A 40 L spraying drone stands on two of these, one along each side. Each carries the airframe at two points and rests on the ground. Heights are from the ground, lengths from the middle of the aircraft.

- Airframe: two saddles at 238 mm fore and aft, from 646 to 698 mm high, each with a seat for a round 30 mm leg.
- The legs lean inward by 11 degrees going up. The ground line lies 329 mm out from the centre line.
- Cross braces: 20 mm tubes, bowed in the middle, whose level ends meet the legs from the inside at 238 mm fore and aft, 381 mm high. They are welded on.
- Landing: 650 N upward and 195 N sideways under each leg.
- It must not rock on a ridge 100 mm high under its middle.
- Stubble, mud, pesticide and daily hosing.
- 800 a year.

One bent tube can be both legs and the runner, so there are no joints down at the ground. I use 30 x 2 mm 6061 tube. As a free cantilever below the saddle, a leg sees 650 x 0.123 + 195 x 0.646 = 206 N m. On 1,155 mm³ that is 178 MPa.

Tube in T6 would crack in tight bends, so it is bent soft over a mandrel, at 60 mm radius. Soft tube yields near 55 MPa, so the gear is solution-treated and aged to T6 after welding, for about 240 MPa.

Between the feet the tube rises to an arch with about 116 mm under it, which clears the ridge. Each foot keeps a flat of about 46 mm, almost straight below the top of its leg, so landing adds little fore-and-aft bending. A 20 mm socket through the inner wall of each leg takes the brace. It sits on the straight just above the upper bend, where a drill jig can hold the tube. Paint goes on last.

The part in OpenSCAD (millimetres):

```openscad
// Skid.

$fn = 96;
eps = 0.01;

SIDES = [1, -1];
LEG_D = 30;
LEG_WALL = 2;
LEG_BEND = 60;
LEG_LEAN = 11;
LEG_Y = 238;
LEG_TOP = 692;
BRACE_D = 20;
BRACE_Z = 381;

// A whole outline from its right half.
function both(half) = concat(
    half,
    [for (i = [len(half) - 1:-1:0]) if (half[i][0] != 0) [-half[i][0], half[i][1]]]
);

function heading(a, b) = atan2(b[1] - a[1], b[0] - a[0]);

// Stations [y, z, heading] along a polyline with rounded corners.
function fillet_polyline(points, radius) =
    let (last = len(points) - 1)
    concat(
        [[points[0][0], points[0][1], heading(points[0], points[1])]],
        [for (i = [1:last - 1])
            let (
                h = heading(points[i - 1], points[i]),
                turn = (heading(points[i], points[i + 1]) - h + 540) % 360 - 180,
                r = sign(turn) * radius,
                start = points[i] - radius * tan(abs(turn) / 2) * [cos(h), sin(h)],
                centre = start + r * [-sin(h), cos(h)],
                steps = ceil(abs(turn) * $fn / 360)
            )
            for (k = [0:steps])
                let (a = h + turn * k / steps)
                [centre[0] + r * sin(a), centre[1] - r * cos(a), a]],
        [[points[last][0], points[last][1], heading(points[last - 1], points[last])]]
    );

// A round bar bent in the YZ plane.
module bent_rod(points, d, radius) {
    path = fillet_polyline(points, radius);
    n = $fn;
    last = len(path) - 1;
    polyhedron(
        points = [for (p = path, j = [0:n - 1])
            let (x = d / 2 * cos(360 * j / n), s = d / 2 * sin(360 * j / n))
            [x, p[0] - s * sin(p[2]), p[1] + s * cos(p[2])]],
        faces = concat(
            [[for (j = [n - 1:-1:0]) j]],
            [for (i = [0:last - 1], j = [0:n - 1])
                let (k = (j + 1) % n)
                [i * n + j, i * n + k, (i + 1) * n + k, (i + 1) * n + j]],
            [[for (j = [0:n - 1]) last * n + j]]
        ),
        convexity = 10
    );
}

module bent_tube(d, wall, radius) {
    difference() {
        bent_rod(skid_points(), d, radius);
        bent_rod(skid_points(eps), d - 2 * wall, radius);
    }
}

// In the skid's own plane, which leans 11 degrees on the aircraft; z = 0 is the
// tube's axis at the feet, 15 mm above the ground.
function skid_points(extra = 0) =
    let (path = [
        [LEG_Y, LEG_TOP + extra],
        [LEG_Y, 335],
        [340, LEG_D / 2],
        [194, LEG_D / 2],
        [0, 143]
    ])
    both([for (p = path) [p[0], (p[1] - LEG_D / 2) / cos(LEG_LEAN)]]);

module skid_holes() {
    height = (BRACE_Z - LEG_D / 2) / cos(LEG_LEAN);
    for (s = SIDES)
        translate([0, s * LEG_Y, height])
            rotate([0, 90 + LEG_LEAN, 0])
                translate([0, 0, -(LEG_D / 2 + 3)])
                    cylinder(d = BRACE_D, h = 12);
}

difference() {
    bent_tube(LEG_D, LEG_WALL, LEG_BEND);
    skid_holes();
}
```
